In a spraying drone's sealed power box, this conductor spreads the battery's positive current, 190 A in hover and 585 A at peak, to four motor controllers and two small users; 300 a year. Measure in mm from the middle of the row of terminals, x across, y aft and z up: the battery socket's tab, 26 wide and 3 thick, lies on top of the conductor with M5 screws at (14.5, −23) and (27.5, −23), ring terminals on M5 screws go at (±54, ±7), (2, 0) and (15, 0), and two insulating pillars with 3.5 mm screws stand below at (42, 8) and (−42, −8). The negative conductor passes 4 mm beneath between x −34 and −8, and the box's inside ends at x ±77 and y −31.

All current enters at the tab, so I start there. A stem 26 mm wide and 3 mm thick has 78 mm²: 190 / 78 = 2.4 A/mm² in hover, and 7.5 A/mm² for the short peaks. Copper carries that in a closed box without a heat sink.

The stem runs aft into a crossbar 124 mm long and 28 mm wide, with a pair of controller terminals at each end, so the current divides left and right. The two small users sit on its centreline.

Terminals must be screwed on from above with no room for a spanner below. Eight 6.4 mm holes therefore take clinched M5 nuts, all placed clear of the negative conductor underneath. Two 4.5 mm holes fix the bar to its pillars.

The bar is flat, so it is laser-cut from 3 mm sheet and drilled, with 2 mm corners. Tin keeps the contact faces from tarnishing.

The part in build123d (millimetres):

```python
"""Plus bar. The brief's datum, the middle of the row of terminals, is at x = 0, y = 308 here; the bar's underside is at z = 0."""

from collections import namedtuple
from build123d import *

Z = Vector(0, 0, 1)
SIDES = (1, -1)
PITCH = {3: 0.5, 4: 0.7, 5: 0.8, 6: 1, 8: 1.25, 16: 2}  # ISO metric coarse
CLEAR = {3: 3.4, 4: 4.5, 5: 5.5, 6: 6.6, 8: 9}  # ISO 273 medium
LEAD_IN = 0.5  # chamfer at the mouth of a fit
TAB_X = 21
TAB_Y = 285
TAB_W = 26
BUS_T, BUS_X, BUS_W, BUS_LUG, BUS_SCREW, CLINCH_SHANK = 3, 62, 28, (54, 7), (42, 8), 6.4
BUS = {"plus": (1, 308, 552), "minus": (-1, 338, 545)}  # side of its stem, y of its row of terminals, height of its underside in the drone (not used here)
BUS_FEEDS = {"plus": (15, 2), "minus": (8, -8)}  # x of the terminals for the two small users
Bore = namedtuple("Bore", "at along d depth kind blind", defaults=("drill", False))  # kind: drill, ream, tap, flat, sunk, or mouth for a lead-in alone


def tap_drill(d):
    return round(d - PITCH[d], 1)


def drilled_depth(b):
    """A blind thread is drilled three pitches deeper."""
    return b.depth + 3 * PITCH[b.d] if b.kind == "tap" and b.blind else b.depth


def drill(bores):
    """Cuts holes into the part that is being built; blind ones end in the drill's point."""
    tools = []
    for b in bores:
        r, deep = (tap_drill(b.d) if b.kind == "tap" else b.d) / 2, drilled_depth(b)
        start = [(r + LEAD_IN, 0)] + [(r, LEAD_IN)] * (b.depth > LEAD_IN) if b.kind in ("ream", "sunk", "mouth") else [(b.d / 2, 0)]
        end = [(r, b.depth)] * (deep > b.depth) + [(r, deep)] * (deep > b.depth) + [(0, deep + 0.6 * r * (b.blind and b.kind != "flat"))]
        section = Face(Wire.make_polygon([(x, 0, z) for x, z in [(0, 0), *start, (b.d / 2, b.depth), *end]]))
        tools.append(Plane(b.at, z_dir=b.along).location * Solid.revolve(section, 360, Axis.Z))
    if tools:
        add(tools, mode=Mode.SUBTRACT)


def outline(points, plane=Plane.XY, radius=0):
    """A sketch of a polygon, with its corners rounded."""
    clockwise = sum(a[0] * b[1] - a[1] * b[0] for a, b in zip(points, [*points[1:], points[0]])) < 0
    with BuildSketch(plane) as sketch:
        Polygon(*(points[::-1] if clockwise else points), align=None)
        if radius:
            fillet(sketch.vertices(), radius)
    return sketch.sketch


def across(size):
    return -size / 2, size / 2


def bus_lugs(pole):
    return [(s * BUS_LUG[0], BUS[pole][1] + t * BUS_LUG[1]) for s in SIDES for t in SIDES]


def tab_screws(pole):
    return [(BUS[pole][0] * TAB_X + x, TAB_Y) for x in across(TAB_W / 2)]


def bus_screws(pole):
    return [(s * BUS_SCREW[0], BUS[pole][1] + s * BUS_SCREW[1]) for s in SIDES]


def bus_terminals(pole):
    return [*bus_lugs(pole), *tab_screws(pole), *((x, BUS[pole][1]) for x in BUS_FEEDS[pole])]


def bus_holes(pole):
    return [Bore((x, y, BUS_T), -Z, CLINCH_SHANK, BUS_T) for x, y in bus_terminals(pole)] + [Bore((x, y, BUS_T), -Z, CLEAR[4], BUS_T) for x, y in bus_screws(pole)]


def bus_blank(pole):
    side, y, _ = BUS[pole]
    x0, x1, near, far = side * TAB_X - TAB_W / 2, side * TAB_X + TAB_W / 2, y - BUS_W / 2, y + BUS_W / 2
    return outline([(x0, TAB_Y - 7), (x1, TAB_Y - 7), (x1, near), (BUS_X, near), (BUS_X, far), (-BUS_X, far), (-BUS_X, near), (x0, near)], radius=2)


pole = "plus"

with BuildPart() as bar:
    extrude(bus_blank(pole), BUS_T, Z)
    drill(bus_holes(pole))

result = bar.part
```
